Please design the housing of a two-jaw air gripper. It is the cylinder, carries the jaw pivots and bolts to the machine. Datum: centre of the base, z up, x across the jaws. Room: 65 x 45 x 90 mm.

- Jaws, 11.92 wide, swing 90° outward on 6 x 36 pins at x ±22, z 71. Heels reach 6 mm from the pin's axis, inner cam ends 16.5.
- A crosshead, 33 (x) by 11.9 (y) with shoes 18.9 by 16, slides between z 50.6 and 81.3.
- A 25 mm piston works from z 10.2 to a stop at z 44; its 10 mm rod takes a 10 x 14 seal.
- A plug with a 26.8 x 1.4 flange sits at z 3.2 on a 27 mm circlip.
- On top: a cover, two M4 screws at y ±14, and a 34 x 9 x 2.8 bar beneath, flush.
- M5 screws and 5 mm dowels on 44 x 20, front and base; M5 air; two 4 mm round switches.

7 bar, water spray, 1,000 a year.

Cylinder, pivots and guide must stay in line, so they share one block of 6061-T6, 56 x 37 x 84 mm. It is sawn from an extruded profile that already carries both switch grooves, then milled and hard anodised; the cylinder is honed last.

A 12 mm slot guides the jaws with 0.04 mm a side and leaves 12.5 mm cheeks for the pins. M4 set screws reach the pins from above, where the cover hides them. The guide way is 19 mm long, 0.05 mm clear of each shoe end, with round run-outs so the cutter leaves no corner radius on the guiding faces.

The cylinder ends at z 44 and the cam space starts at z 50; the rod seal's groove fits in the 6 mm between. At the switch grooves the wall is 3.2 mm, and 7 bar stresses it by only 0.7 x 12.5 / 3.2 = 2.7 MPa. Each port narrows to a 1 mm hole that limits the piston's speed. An M5 port at the cam space's floor lets spray out.

CAD program (FreeCAD, mm):

```python
"""Body."""

import math

import FreeCAD as App
import Part
from FreeCAD import Vector

WIDTH, DEPTH, HEIGHT = 56, 37, 84
EDGE = 0.3  # broken edges and lead-ins
PROFILE_R = 0.4  # corners of the extruded profile
SLOT_W = 12
PIVOT_X = 22
PIVOT_Z = 71
PIVOT_D = 6
HEEL_R = 6
SLOT_FLOOR = PIVOT_Z - HEEL_R - 0.3
RECESS_L, RECESS_R, RECESS_FLOOR = 49.4, 4.25, 50  # room for the crosshead and the jaws' cam ends; its lips lie 0.85 from the heels
GUIDE_L, GUIDE_W = 19, 16.4  # guide way in both cheeks, whose ends take the cam's side thrust
DRAIN_Z = RECESS_FLOOR + 1.5
DRAIN_DEPTH = 10.5
MOUTH_D, MOUTH_H = 27, 4.9  # centring recess; the plug has 0.3 of end play, so that the circlip always seats
CLIP_Z = 2
CLIP_GROOVE_D = 28.4
CLIP_GROOVE_W = 1.3
BORE_D, BORE_TOP = 25, 44
LEAD_IN, LEAD_ANGLE = 0.4, 30  # cone at each edge that a seal passes
LEAD_L = LEAD_IN / math.tan(math.radians(LEAD_ANGLE))
CUP_D = 14
CUP_SEAT_H = 3.2
CUP_LAND = 1.5
CUP_TOP = BORE_TOP + CUP_LAND + CUP_SEAT_H
WIPER_HOLE_D = 12
ROD_HOLE_D = 10.5  # clear of the rod, which is guided by the crosshead and the piston
TAP_DRILL = {4: 3.3, 5: 4.2}
RUN_OUT, REAM_RUN_OUT, DRILL_POINT = 3, 0.6, 140  # drilled ends of tapped and reamed holes
PORT_OPEN, PORT_CLOSE = (-5.5, 10.5), (5.5, 41.5)
PORT_M, PORT_DEPTH = 5, 6
PORT_DRILLED = 14  # the tap drill runs on to near the cylinder
PASSAGE_D, PASSAGE_DEPTH = 1, 18  # fixed throttle, which limits the speed even with no air behind the piston
MOUNT_X, MOUNT_Y, MOUNT_Z = 44, 20, 32
MOUNT_M, MOUNT_DEPTH = 5, 10
DOWEL_D, DOWEL_DEPTH, DOWEL_DRILL = 5, 5, 4.8
FACE_SCREWS = [(i * MOUNT_X / 2, MOUNT_Z + j * MOUNT_Y / 2) for i in (-1, 1) for j in (-1, 1)]
FACE_DOWELS = [(i * MOUNT_X / 2, MOUNT_Z) for i in (-1, 1)]
BASE_SCREWS = [(i * MOUNT_X / 2, -i * MOUNT_Y / 2) for i in (-1, 1)]
BASE_DOWELS = [(i * MOUNT_X / 2, i * MOUNT_Y / 2) for i in (-1, 1)]
GROOVE_X, GROOVE_D, GROOVE_MOUTH = 8, 4.2, 3
GROOVE_Y = DEPTH / 2 - 2.6
WINDOW_W, WINDOW_L = 5, 22  # wider mouth at the top, where a switch lifts out while base and cover stay on
COVER_M = 4
COVER_SCREW_L = 12
COVER_SCREW_Y = 14
COVER_THREAD = COVER_SCREW_L + 0.5
COVER_SCREWS = [(0, j * COVER_SCREW_Y) for j in (-1, 1)]
SET_M = 4
SET_Y = 12
SET_SCREWS = [(i * PIVOT_X, j * SET_Y) for i in (-1, 1) for j in (-1, 1)]
STOP_BAR_L, STOP_BAR_W, STOP_BAR_T, STOP_BAR_PLAY = 34, 9, 2.8, 0.4
X, Y, Z = Vector(1, 0, 0), Vector(0, 1, 0), Vector(0, 0, 1)


def turned(outline):
    """A solid of revolution about z from (diameter, z) corners."""
    points = [Vector(d / 2, 0, z) for d, z in outline]
    return Part.Face(Part.makePolygon(points + points[:1])).revolve(Vector(0, 0, 0), Z, 360)


def blind_hole(d, depth, drill, beyond, lead=0):
    """A tapped or reamed hole down from z = 0, with its drilled end."""
    end = depth + beyond
    mouth = [(d + 2 * lead, 0), (d, -lead)] if lead else [(d, 0)]
    point = drill / 2 / math.tan(math.radians(DRILL_POINT / 2))
    return turned([(0, 0), *mouth, (d, -depth), (drill, -depth), (drill, -end), (0, -end - point)])


def groove(outer, root, middle, width):
    """The four corners of the circlip's groove, going up."""
    return [(outer, middle - width / 2), (root, middle - width / 2), (root, middle + width / 2), (outer, middle + width / 2)]


def placed(shape, x, y, z, axis):
    """A copy of the shape at a point, with its z axis along the given one."""
    return shape.transformed(App.Placement(Vector(x, y, z), App.Rotation(Z, axis)).toMatrix())


def arc_face(arcs, z=0):
    """A face within arcs of (x, y, radius, first angle, last angle), joined by lines."""
    points = []
    for x, y, r, first, last in arcs:
        angles = [math.radians(a) for a in (first, (first + last) / 2, last)]
        points.append([Vector(x + r * math.cos(a), y + r * math.sin(a), z) for a in angles])
    edges = []
    for i, (start, middle, end) in enumerate(points):
        previous = points[i - 1][2]
        if previous.distanceToPoint(start) > 1e-6:
            edges.append(Part.LineSegment(previous, start).toShape())
        edges.append(Part.Arc(start, middle, end).toShape())
    return Part.Face(Part.Wire(edges))


def rounded_rectangle(length, width, r, z=0):
    x, y = length / 2 - r, width / 2 - r
    return arc_face([(x, y, r, 0, 90), (-x, y, r, 90, 180), (-x, -y, r, 180, 270), (x, -y, r, 270, 360)], z)


def slot(spacing, width, z=0):
    """A slot along y, with the given spacing of its end centres."""
    return arc_face([(0, spacing / 2, width / 2, 0, 180), (0, -spacing / 2, width / 2, 180, 360)], z)


def body_section():
    """The extruded profile."""
    r = PROFILE_R
    x, y = WIDTH / 2 - r, DEPTH / 2 - r
    arcs = [(x, y, r, 0, 90)]
    # Switch grooves
    lip_x = GROOVE_MOUTH / 2 + r
    reach = GROOVE_D / 2 + r
    angle = math.degrees(math.acos(lip_x / reach))
    lip_y = GROOVE_Y + reach * math.sin(math.radians(angle))
    for gx in (GROOVE_X, -GROOVE_X):
        arcs += [
            (gx + lip_x, y, r, 90, 180),
            (gx + lip_x, lip_y, r, 180, 180 + angle),
            (gx, GROOVE_Y, GROOVE_D / 2, angle, -180 - angle),
            (gx - lip_x, lip_y, r, -angle, 0),
            (gx - lip_x, y, r, 0, 90),
        ]
    arcs += [(-x, y, r, 90, 180), (-x, -y, r, 180, 270), (x, -y, r, 270, 360)]
    return arc_face(arcs)


def guide_outline(z):
    """The guide way, with a round run-out for the cutter behind each of its four guiding faces."""
    x, y, r = GUIDE_L / 2 - RECESS_R, GUIDE_W / 2, RECESS_R
    return arc_face([(x, y, r, 0, 180), (-x, y, r, 0, 180), (-x, -y, r, 180, 360), (x, -y, r, 180, 360)], z)


def stop_bar_seat(z):
    return slot(STOP_BAR_L - STOP_BAR_W, STOP_BAR_W + STOP_BAR_PLAY, z)


cylinder = turned([
    (0, 0), (MOUTH_D + 2 * EDGE, 0), (MOUTH_D, EDGE),
    *groove(MOUTH_D, CLIP_GROOVE_D, CLIP_Z + CLIP_GROOVE_W / 2, CLIP_GROOVE_W),
    (MOUTH_D, MOUTH_H), (BORE_D + 2 * LEAD_IN, MOUTH_H), (BORE_D, MOUTH_H + LEAD_L), (BORE_D, BORE_TOP),
    (ROD_HOLE_D, BORE_TOP), (ROD_HOLE_D, CUP_TOP - CUP_SEAT_H), (CUP_D, CUP_TOP - CUP_SEAT_H), (CUP_D, CUP_TOP), (WIPER_HOLE_D, CUP_TOP),
    (WIPER_HOLE_D, RECESS_FLOOR - EDGE), (WIPER_HOLE_D + 2 * EDGE, RECESS_FLOOR), (0, RECESS_FLOOR)])
mount = blind_hole(MOUNT_M, MOUNT_DEPTH, TAP_DRILL[MOUNT_M], RUN_OUT)
dowel = blind_hole(DOWEL_D, DOWEL_DEPTH, DOWEL_DRILL, REAM_RUN_OUT, EDGE)
port = blind_hole(PORT_M, PORT_DEPTH, TAP_DRILL[PORT_M], PORT_DRILLED - PORT_DEPTH)
cover_thread = blind_hole(COVER_M, COVER_THREAD, TAP_DRILL[COVER_M], RUN_OUT)
drain = blind_hole(PORT_M, PORT_DEPTH, TAP_DRILL[PORT_M], DRAIN_DEPTH - PORT_DEPTH)
pivot = turned([
    (0, -DEPTH / 2), (PIVOT_D + 2 * EDGE, -DEPTH / 2), (PIVOT_D, -DEPTH / 2 + EDGE),
    (PIVOT_D, DEPTH / 2 - EDGE), (PIVOT_D + 2 * EDGE, DEPTH / 2), (0, DEPTH / 2)])

body = rounded_rectangle(WIDTH, DEPTH, PROFILE_R).extrude(Vector(0, 0, HEIGHT))
body = body.makeChamfer(EDGE, [e for e in body.Edges if e.CenterOfMass.z < 0.01])
body = body.common(body_section().extrude(Vector(0, 0, HEIGHT))).removeSplitter()
# Jaw slot
body = body.cut(Part.makeBox(WIDTH, SLOT_W, HEIGHT - SLOT_FLOOR, Vector(-WIDTH / 2, -SLOT_W / 2, SLOT_FLOOR))).removeSplitter()
body = body.makeChamfer(EDGE, [
    e for e in body.Edges
    if e.CenterOfMass.z > HEIGHT - 0.01 and e.BoundBox.YLength < 0.01 and e.CenterOfMass.y > -DEPTH / 2 + 0.01])
# Cam recess
body = body.cut(rounded_rectangle(RECESS_L, SLOT_W, RECESS_R, RECESS_FLOOR).extrude(Vector(0, 0, SLOT_FLOOR - RECESS_FLOOR)))
# Guide way and the stop bar's seat
body = body.cut(guide_outline(RECESS_FLOOR).extrude(Vector(0, 0, HEIGHT - RECESS_FLOOR)))
body = body.cut(stop_bar_seat(HEIGHT - STOP_BAR_T).extrude(Vector(0, 0, STOP_BAR_T)))
# Cylinder, with the seats of circlip, plug and rod seal
body = body.cut(cylinder).removeSplitter()
# Pivot holes, in line through both cheeks
for x in (-PIVOT_X, PIVOT_X):
    body = body.cut(placed(pivot, x, 0, PIVOT_Z, Y))
# Mounting pattern in the front face
for x, z in FACE_SCREWS:
    body = body.cut(placed(mount, x, -DEPTH / 2, z, -Y))
for x, z in FACE_DOWELS:
    body = body.cut(placed(dowel, x, -DEPTH / 2, z, -Y))
# Mounting pattern in the base
for x, y in BASE_SCREWS:
    body = body.cut(placed(mount, x, y, 0, -Z))
for x, y in BASE_DOWELS:
    body = body.cut(placed(dowel, x, y, 0, -Z))
# Ports, each with its passage into one end of the cylinder
for y, z in (PORT_OPEN, PORT_CLOSE):
    body = body.cut(placed(port, -WIDTH / 2, y, z, -X))
    body = body.cut(Part.makeCylinder(PASSAGE_D / 2, PASSAGE_DEPTH, Vector(-WIDTH / 2, y, z), X))
# Threads for the cover screws and the set screws
for x, y in COVER_SCREWS:
    body = body.cut(placed(cover_thread, x, y, HEIGHT, Z))
for x, y in SET_SCREWS:
    body = body.cut(Part.makeCylinder(SET_M / 2, HEIGHT - PIVOT_Z, Vector(x, y, PIVOT_Z)))
# Drain port
body = body.cut(placed(drain, 0, DEPTH / 2, DRAIN_Z, Y))
# Windows of the switch grooves
window = slot(2 * WINDOW_L, WINDOW_W).extrude(Vector(0, 0, DEPTH / 2 - GROOVE_Y))
for x in (-GROOVE_X, GROOVE_X):
    body = body.cut(placed(window, x, DEPTH / 2, HEIGHT, -Y))

result = body.removeSplitter()
Part.show(result)
```
